Two of these make a folding propeller that turns anticlockwise, seen from above, on a spraying drone. Each swings 90° either way on an upright 5 mm shoulder screw, 30 mm from the shaft, in a bought bronze bush of 5 x 10 x 6 mm. Hub and cap leave an 8 mm gap, with a 1 mm nylon washer, 20 mm across, above and below the root. Toward the shaft the gap ends at the hub's solid middle, 16 mm from the pivot.

The propeller should have a pitch of 224 mm. The next rotor's shaft is 702 mm away and carries the same size of propeller, so a tip has to stay well under 320 mm from its pivot. In hover a blade lifts about 20 N at 3,800 rpm; at 6,200 rpm it lifts about 55 N. It flies through rain, dust and spray. The pair must match closely in weight. We use 1,800 a year.

A twisted blade that must repeat in weight 1,800 times a year suits injection moulding. PA6-GF30 gives the stiffness and takes knocks.

The tip is 262 mm from the pivot, which makes a 584 mm propeller and leaves 118 mm to the next. The chord is widest, 58 mm (54 mm seen from above), at 63 mm from the pivot. From there outward the blade has the full pitch, and it flattens toward the root. Thickness falls from 5.5 to 1.6 mm, with edges of about 1 mm so that the mould fills.

Centrifugal pull sets the root. A blade of about 46 g pulls about 2.5 kN at 6,200 rpm. The root is 30 mm wide and 6 mm thick, so 20 × 6 = 120 mm² remains beside the bush, at a mean of 21 MPa. The eye's edge sees more, about 72 MPa by estimate, and needs a spin test.

The bush's seat is cored small, then reamed to 9.96 mm for the press fit. A flat on the root takes the gate.

The model, in FreeCAD:

```python
"""Propeller blade CCW."""

import math

import FreeCAD as App
import Part
from FreeCAD import Vector

Z = Vector(0, 0, 1)
LEAD_IN = 0.5
PROP_PITCH = 224
PIVOT_R = 30
ROOT_R, ROOT_L, ROOT_T, CAMBER = 15, 14, 6, 0.035
BUSH_SEAT = 9.96
BLADE_EDGE = 1  # thick enough to fill
BLADE_ROWS = [(11, 14, -14, 5.5, 0), (20, 13, -16, 5.3, 0.16), (32, 13, -21, 4.9, 0.52), (45, 16, -31, 4.6, 0.82),
              (63, 18, -36, 4.4, 1), (95, 18, -34, 4.1, 1), (135, 16, -30, 3.5, 1), (175, 14, -25, 3, 1),
              (215, 11, -20, 2.4, 1), (245, 8, -16, 2, 1), (257, 5, -14, 1.8, 1), (262, 0, -11, 1.6, 1)]


def polar(r, degrees):
    return r * math.cos(math.radians(degrees)), r * math.sin(math.radians(degrees))


def blade_slope(row):
    return row[4] * PROP_PITCH / (2 * math.pi * (row[0] + PIVOT_R))


def blade_mean_line(row, along):
    """(y, z) of the cambered mean line, from the trailing edge (-1) to the leading edge (1), which lies high and toward +y."""
    _, lead, trail, _, share = row
    y = (lead + trail) / 2 + (lead - trail) / 2 * along
    return y, blade_slope(row) * y + CAMBER * share * (lead - trail) * (1 - along ** 2)


def blade_section(row):
    points = []
    for k in range(24):
        along, across = polar(1, 15 * k - 90)
        rise = (row[3] - BLADE_EDGE) / 2.1 * across * (1 + 0.4 * along) + BLADE_EDGE / 2 * math.tanh(6 * across)
        y, z = blade_mean_line(row, along)
        points.append(Vector(row[0], y, z + rise))
    curve = Part.BSplineCurve()
    curve.interpolate(Points=points, PeriodicFlag=True, Parameters=[float(k) for k in range(25)])
    return Part.Wire([curve.toShape()])


def root_section(z, inset):
    """Outline of the root at height z, drawn in by inset all round."""
    r = ROOT_R - inset
    front = ROOT_L - inset
    flat = 0.3 - ROOT_R + inset  # a flat for the gate
    y_front = math.sqrt(r ** 2 - front ** 2)
    y_flat = math.sqrt(r ** 2 - flat ** 2)
    x_mid, y_mid = polar(r, 135)

    def line(x0, y0, x1, y1):
        return Part.LineSegment(Vector(x0, y0, z), Vector(x1, y1, z)).toShape()

    def arc(x0, y0, x1, y1, x2, y2):
        return Part.Arc(Vector(x0, y0, z), Vector(x1, y1, z), Vector(x2, y2, z)).toShape()

    return Part.Wire([
        arc(flat, -y_flat, x_mid, -y_mid, 0, -r),
        line(0, -r, front, -r),
        line(front, -r, front, -y_front),
        arc(front, -y_front, r, 0, front, y_front),
        line(front, y_front, front, r),
        line(front, r, 0, r),
        arc(0, r, x_mid, y_mid, flat, y_flat),
        line(flat, y_flat, flat, -y_flat),
    ])


blade = Part.makeLoft([blade_section(row) for row in BLADE_ROWS], True, False, False, 8)

taper = ROOT_T / 2 * math.tan(math.radians(3))
root = Part.makeLoft([root_section(-ROOT_T / 2, taper), root_section(0, 0), root_section(ROOT_T / 2, taper)], True, True)

piece = blade.fuse(root).removeSplitter()

top = Vector(0, 0, ROOT_T / 2)
bore = Part.makeCylinder(BUSH_SEAT / 2, ROOT_T + 2, top, -Z)
lead_in = Part.makeCone(BUSH_SEAT / 2 + LEAD_IN, BUSH_SEAT / 2, LEAD_IN, top, -Z)
piece = piece.cut(bore).cut(lead_in)

result = piece.removeSplitter()
Part.show(result)
```
